A flat bar in a circuit breaker slides 30 mm each time the contacts move. A pin on it must carry that motion forward to a light lever: in one place the fork of a position pointer, in another the tail of an interlock.

- Datum: the bar's rear face. The bar is 10 mm thick and tapped M10 right through.
- The pointer's fork has a 7.2 mm slot and lies 31 to 35 mm in front of the datum.
- The interlock's tail lies 31 to 37 mm in front.
- The pin can only be put in and tightened from behind, where there is room for its full length.
- Forces are a few newtons, but the bar starts suddenly.
- Damp air inside a closed box.
- 4,000 a year, one design for both places.

One turned piece does the work of a bolt, a spacer and a pin. It is made from hexagon bar, so the 16 mm head for the spanner is there before turning starts. Free-cutting steel is strong enough for a few newtons and keeps the cycle short.

The pin is 38 mm long under the head. With a 1 mm chamfer at the tip, the full 7 mm diameter reaches 37 mm, level with the front of the interlock's tail. In the fork's slot it has 0.2 mm of play.

The M10 thread ends 2 mm in front of the bar, and the pin steps down to 7 mm there, so it passes through the tapped hole from behind. A relief 7.7 mm across and 2.5 mm wide lets the head seat flat. The finish is zinc.

With friction alone, the pin could work loose as the bar starts and stops, and a lost pin would leave the pointer showing the wrong position. So the 7.5 mm of M10 thread that sits in the bar has a locking coat, DIN 267-27, put on over the zinc. The 2 mm of thread in front of it stay bare, so that the pin starts easily in the bar. The coat is given a day to set before the breaker is first operated. It holds only once: a pin that has been unscrewed is replaced by a new one.

The model, in FreeCAD:

```python
"""Fork pin."""

import math

import FreeCAD as App
import Part
from FreeCAD import Vector

STUB_RELIEF = (7.7, 2.5)
TIE_T = 10
FORK_PIN_D = 7
FORK_PIN_L = 38
FORK_PIN_THREAD = 10
HEXAGON = {3: (5.5, 2, 2.4), 6: (10, 4, 5.2), 8: (13, 5.3, 6.8), 10: (16, 6.4, 8.4), 12: (18, 7.5, 10.8), 14: (21, 8.8, 12.8), 16: (24, 10, 14.8), 20: (30, 12.5, 18)}  # across flats, head, nut


def revolved(points):
    """A round piece about Z, from half its section as (radius, height)."""
    wire = Part.makePolygon([Vector(0, r, z) for r, z in [*points, points[0]]])
    return Part.Face(wire).revolve(Vector(0, 0, 0), Vector(0, 0, 1), 360)


def make_fork_pin():
    """Screwed through the bar from behind: one drives the position pointer's fork, the other the closing interlock."""
    (flats, head, _), (neck, wide) = HEXAGON[FORK_PIN_THREAD], STUB_RELIEF
    radius = flats / math.sqrt(3)
    corner = radius + 0.01

    angles = [math.radians(60 * i) for i in range(6)]
    points = [Vector(radius * math.cos(a), radius * math.sin(a), 0) for a in angles]
    hexagon = Part.Face(Part.makePolygon([*points, points[0]])).extrude(Vector(0, 0, head))
    pin_head = hexagon.common(revolved([(0, 0), (corner, 0), (corner, head - 1), (corner - 1, head), (0, head)]))

    shoulder = -TIE_T - 2
    shaft = revolved([
        (0, -FORK_PIN_L),
        (FORK_PIN_D / 2 - 1, -FORK_PIN_L),
        (FORK_PIN_D / 2, -FORK_PIN_L + 1),
        (FORK_PIN_D / 2, shoulder),
        (FORK_PIN_THREAD / 2 - 1, shoulder),
        (FORK_PIN_THREAD / 2, shoulder + 1),
        (FORK_PIN_THREAD / 2, -wide),  # locking coat DIN 267-27 on the thread, from here to the bar's front face
        (neck / 2, -wide),
        (neck / 2, 0),
        (0, 0),
    ])
    return pin_head.fuse(shaft).removeSplitter()


result = make_fork_pin()
Part.show(result)
```
